A 3.3 V clock signal has to cross from an upright sensor board to the chassis of a small robot, through a part that also helps to hold that board in place. From the point where it leaves the board's outer face, its hole in the 1.6 mm thick chassis lies 5.4 mm outward and 3.05 mm to the side, away from its neighbours, with the chassis' top face 2.2 mm below; both boards have 0.8 mm holes, and the sensor board is also 1.6 mm thick. Three similar conductors run alongside, 2 mm apart at the sensor board and 1.35 mm apart at the chassis, and must not touch it. It is soldered at both ends, and 2,000 are used yearly.

A bent wire does both jobs, conductor and stay. Brass is stiff enough to hold the board and bends cold, and tin plating makes it solder readily. At 0.6 mm diameter it enters the 0.8 mm holes freely and leaves 0.75 mm between neighbouring feet. The tightest gap, 0.4 mm, is just past the knee, where the next wire's leg runs by.

The wire goes straight through the sensor board and shows 0.4 mm behind it for the solder. Outside it steps down 1 mm at 45°, runs level to a knee 4.1 mm out, then turns sideways to its hole. The corner of its last bend lies 0.7 mm above the chassis and the bend runs out 0.07 mm inside the hole, so the foot enters within 5° of upright, and ends 0.8 mm below the underside for its joint.

All bends have the same 0.9 mm centre-line radius, one and a half wire diameters, so one bending tool makes them all.

The model, in build123d:

```python
"""Encoder clock pin."""

import math
from build123d import *

BOARD_T = 1.6
WHEEL_D = 60
MOTOR_H = 10
AXLE_Z = WHEEL_D / 2
DECK_Z = AXLE_Z - MOTOR_H / 2  # top of the chassis
ENCODER_X = 46.4
ENCODER_SHOULDER = AXLE_Z - DECK_Z  # two shoulders stand on the deck, as the motor does, and set the sensor's height
PIN_D = 0.6
PIN_PITCH = 2
PIN_DROP = 2.8
PIN_TAIL, PIN_NECK, PIN_JOG, PIN_JOG_ANGLE, PIN_BEND_R = 0.4, 0.8, 1, 45, 0.9
PIN_REACH, PIN_STAGGER, PIN_ANKLE = 4.1, 0.1, 0.7  # to the first pin's knee, and on to each next; the legs turn down so far over the deck
JOINT_AT, FOOT_PITCH, FOOT_TURN = (52.8, -4.3), 1.35, 60  # the middle of the row of four feet, from the robot's centre; their pitch; and the row's turn from the x axis. Each foot has a hole of its own


def row(count, pitch):
    """Evenly spaced places about 0."""
    return [(k - (count - 1) / 2) * pitch for k in range(count)]


FEET = [(JOINT_AT[0] + u * math.cos(math.radians(FOOT_TURN)), JOINT_AT[1] + u * math.sin(math.radians(FOOT_TURN))) for u in row(4, FOOT_PITCH)]


def pin_corners(k):
    """The centre line of the sensor board's pin k, counted from the row's -y end; the origin is where it leaves the board's outer face."""
    jog_run = PIN_JOG / math.tan(math.radians(PIN_JOG_ANGLE))
    x, y, deck = FEET[k][0] - ENCODER_X, FEET[k][1] - row(4, PIN_PITCH)[k], PIN_DROP - ENCODER_SHOULDER
    return [(-BOARD_T - PIN_TAIL, 0, 0), (PIN_NECK, 0, 0), (PIN_NECK + jog_run, 0, -PIN_JOG), (PIN_REACH + k * PIN_STAGGER, 0, -PIN_JOG),
            (x, y, deck + PIN_ANKLE), (x, y, deck - BOARD_T - 2 * PIN_TAIL)]


k = 0

corners = pin_corners(k)
with BuildPart() as pin:
    with BuildLine() as path:
        reached = Vector(corners[0])
        for before, corner, after in zip(corners, corners[1:], corners[2:]):
            inward, outward = (Vector(corner) - before).normalized(), (Vector(after) - corner).normalized()
            setback = PIN_BEND_R * math.tan(math.radians(inward.get_angle(outward)) / 2)
            Line(reached, Vector(corner) - inward * setback)
            reached = TangentArc(Vector(corner) - inward * setback, Vector(corner) + outward * setback, tangent=inward) @ 1
        Line(reached, corners[-1])
    with BuildSketch(Plane.YZ.offset(corners[0][0])):
        Circle(PIN_D / 2)
    sweep(path=path.wire())

result = pin.part
```
